The bed of a 300 t press rests on cross members between its two uprights. This is the rear one. Heights are from the floor.

- It spans the 1,240 mm between the uprights' inner faces and joins both.
- The bed's top plate lies on it, with its underside at 595 mm.
- Two ribs, 60 mm thick and centred 320 mm left and right of the middle, butt against its front face from 80 to 595 mm high.
- When the press trips on overload, the top plate puts 1,630 kN on this member, spread over the middle 600 mm. This repeats for years, and the bed must stay stiff.
- It must stay clear of the floor. The space behind it is free for 200 mm, and nothing has to pass through it.
- 24 a year.

This is a short, heavily loaded beam. Taken as simply supported and without help from the top plate, it sees 1,630 kN x (2 x 1.24 - 0.6) m / 8 = 383 kN m.

Depth counts squared in bending, so I use nearly all the height there is: 565 mm, which leaves 30 mm above the floor. At 80 mm thick the section modulus is 80 x 565² / 6 = 4.26 million mm³, and the stress is 90 N/mm². That is well inside what S355 carries, and the margin goes into stiffness.

Nothing passes through, so the plate stays a plain rectangle, 1,240 x 565 x 80 mm, without a hole to weaken it. Flame cutting suits this thickness and needs no tooling. S355 welds readily to uprights, ribs and top plate.

CAD program (OpenSCAD, mm):

```openscad
// Bed rear, drawn about its own middle, which lies 312.5 above the floor.

$fn = 96;

half_gap = 620;  // between the uprights
sole_z = [30, 80];
web_y = [265, 345];  // this member's front and rear faces, behind the middle of the press
bed_z = [595, 735];
width = 2 * half_gap;
depth = web_y[1] - web_y[0];
height = bed_z[0] - sole_z[0];

module plate() {
    cube([width, depth, height], center = true);
}

plate();
```
